One jaw of a small robot claw is driven by the other through gearing, one to one, and this piece is the root of the driven-along jaw. It turns on an M3 screw, the origin, through 44 degrees from shut to open. The partner's pivot is 20 mm away, and its teeth are of module 2, 20 degree pressure angle and 1.6 mm addendum, with one tooth 1 degree ahead of the line of centres when shut. A finger lies flat on top and has plain 3.2 mm holes at (−4.8, 9.5) and (4.7, 15.3), x away from the partner and y forward, in mm. The claw's plate is 0.3 mm below. With the servo stalled near shut, this jaw takes 0.205 N m on 6 V, or twice that if it alone is blocked; a stall near full opening may break it. It works dry and indoors, and 300 are made a year.

At a ratio of one to one, 20 mm between pivots and module 2 give a pitch radius of 10 mm, or ten teeth to the full circle. The jaw turns only 44 degrees, so three teeth are enough. They stand at −53, −17 and 19 degrees when shut, so the partner's tooth at 1 degree falls midway between two of them.

Laser cutting makes the teeth together with the rest of the outline, from 3 mm acrylic. The teeth are short, as the partner's are, and have 0.3 mm of backlash. If this jaw alone is blocked near shut, the tooth force is 0.41 / 0.010 = 41 N. Taken at the tip, 3.9 mm above a root 2.5 mm wide, it gives about 51 MPa, below acrylic's strength of about 70 MPa.

An arm runs 23 mm forward under the finger and supports it. The finger's holes are plain, so the two below them are tapped M3. The pivot hole is 3.2 mm.

The model, in CadQuery:

```python
"""Idle jaw gear."""

import math
import cadquery as cq

T = 3  # every plate
M3 = 3
CLEAR_D = 3.2  # an M3 screw passes or turns
MODULE, TEETH, PRESSURE, ADDENDUM, DEDENDUM, BACKLASH = 2, 10, 20, 0.8, 1.15, 0.3  # stub teeth
JAW_HUB_R = 4.5
GEAR_LOBE_R = 3.2
JAW_SCREWS = [(-4.8, 9.5), (4.7, 15.3)]
GEAR_ARM = [(3, -3), (8.2, 8, 3), (8.2, 23, 2), (-0.5, 23, 1), (-1, 13), (-5, 9), (-4, 0)]
IDLE_TEETH = (-53, -17, 19)


def polar(r, angle):
    return r * math.cos(math.radians(angle)), r * math.sin(math.radians(angle))


def bearing(a, b):
    return math.degrees(math.atan2(b[1] - a[1], b[0] - a[0]))


def outline(*corners):
    """A polygon through corners (x, y), or (x, y, radius) where they are rounded."""
    plate = cq.Workplane("XY").polyline([c[:2] for c in corners]).close().extrude(T)
    for x, y, r in (c for c in corners if len(c) == 3):
        plate = plate.edges(cq.selectors.NearestToPointSelector((x, y, T / 2))).fillet(r)
    return plate


def strip(a, b, width):
    return (
        cq.Workplane("XY")
        .center((a[0] + b[0]) / 2, (a[1] + b[1]) / 2)
        .slot2D(math.dist(a, b) + width, width, bearing(a, b))
        .extrude(T)
    )


def sector(angles):
    """Involute teeth at these angles ahead of -x, on their wedge; each flank is one arc and a radial root."""
    pitch = MODULE * TEETH / 2
    base, tip, root = pitch * math.cos(math.radians(PRESSURE)), pitch + ADDENDUM * MODULE, pitch - DEDENDUM * MODULE

    def involute(r):
        return math.tan(math.acos(base / r)) - math.acos(base / r)

    def half(r):
        return math.degrees((math.pi * MODULE - BACKLASH) / (4 * pitch) + involute(pitch) - involute(max(r, base)))

    wedge = cq.Workplane("XY").moveTo(0, 0)
    for angle in angles:
        rear, front = (
            [polar(r, 180 - angle + side * half(r)) for r in (root, base, (pitch + tip) / 2, tip)]
            for side in (1, -1)
        )
        wedge = (
            wedge.lineTo(*rear[0])
            .lineTo(*rear[1])
            .threePointArc(rear[2], rear[3])
            .lineTo(*front[3])
            .threePointArc(front[2], front[1])
            .lineTo(*front[0])
        )
    return wedge.close().extrude(T)


gear = (
    sector(IDLE_TEETH)
    .union(outline(*GEAR_ARM))
    .union(outline((0, 0), polar(MODULE * (TEETH / 2 - DEDENDUM), 180 - IDLE_TEETH[-1]), JAW_SCREWS[0]))
    .union(cq.Workplane("XY").circle(JAW_HUB_R).extrude(T))
    .union(strip((0, 0), JAW_SCREWS[0], 2 * GEAR_LOBE_R))
    .faces(">Z").workplane(origin=(0, 0, T)).hole(CLEAR_D)
    .faces(">Z").workplane(origin=(0, 0, T)).pushPoints(JAW_SCREWS).hole(M3)
)

result = gear
```
